A pool robot needs a soft tread that grips wet tile, wipes it, and can be replaced when worn.

- It sits on a plastic tube, 50 mm in diameter at the inner end and 47.5 at the outer, 127 mm further along. The tube has six ribs along it, 0.6 to 0.7 mm high.
- The tube spans 12 to 140 mm from the robot's centre plane. A flange of 53.6 mm closes its inner end; a fixed hub begins at 143 mm.
- The axle is 42 mm above the pool floor. Anything beyond 45 mm from the axle hits the body.
- It transmits up to 5 N at the rim under water and carries 50 N when the robot stands on land.
- No glue: dealers change it by hand.
- 48,000 a year.

Grip on wet tile comes from a soft, open surface that lets the water film escape, so the sleeve is PVA foam. It is foamed round a core in a split mould, which gives the bore its taper directly.

The outside is 84 mm before the sleeve is fitted. Stretched onto the tube it grows to about 86 mm, so from an axle 42 mm up the tread is squeezed by about 1 mm on the floor, and it stays 2 mm inside the 45 mm limit. It is 128 mm long and covers the whole tube.

The bore is 47 mm at the inner end and 44.5 at the outer, 3 mm less than the tube all along. Stretched by about 6%, the foam holds itself on and presses over the tube's ribs, which carry the 5 N without glue. It is pushed on from the tube's small end and can be pulled off the same way. It must be soaked first, since PVA foam shrinks and sets hard as it dries. All sizes here are therefore those of the wet foam, and the mould is made and the sleeve measured to suit.

The outer edges are rounded by 1 mm.

The model, in build123d:

```python
"""Roller sleeve."""

from build123d import *

ROLLER_D = 84
ROLLER_IN = 11
ROLLER_OUT = 140
TUBE_D = 50


def at(axis, u, v, w):
    """The point with u, v across an axis and w along it."""
    return {"X": (w, u, v), "Y": (u, w, v), "Z": (u, v, w)}[axis]


def turned(profile, axis="Z", u=0, v=0):
    """A profile of (radius, w) revolved about an axis through u, v."""
    face = Face(Wire.make_polygon([at(axis, u + 0.6 * r, v + 0.8 * r, w) for r, w in profile]))
    return revolve(face, Axis(at(axis, u, v, 0), at(axis, 0, 0, 1)), mode=Mode.PRIVATE).solid()


TUBE_TAPER = 1.25  # on the radius, from end to end

r = TUBE_D / 2 - 1.5  # stretched onto its tube
with BuildPart() as sleeve:
    add(turned([(r, ROLLER_IN + 1), (ROLLER_D / 2, ROLLER_IN + 1), (ROLLER_D / 2, ROLLER_OUT), (r - TUBE_TAPER, ROLLER_OUT)], "Y"))
    fillet([e for e in sleeve.edges().filter_by(GeomType.CIRCLE) if e.radius > 40], 1)

result = sleeve.part
```
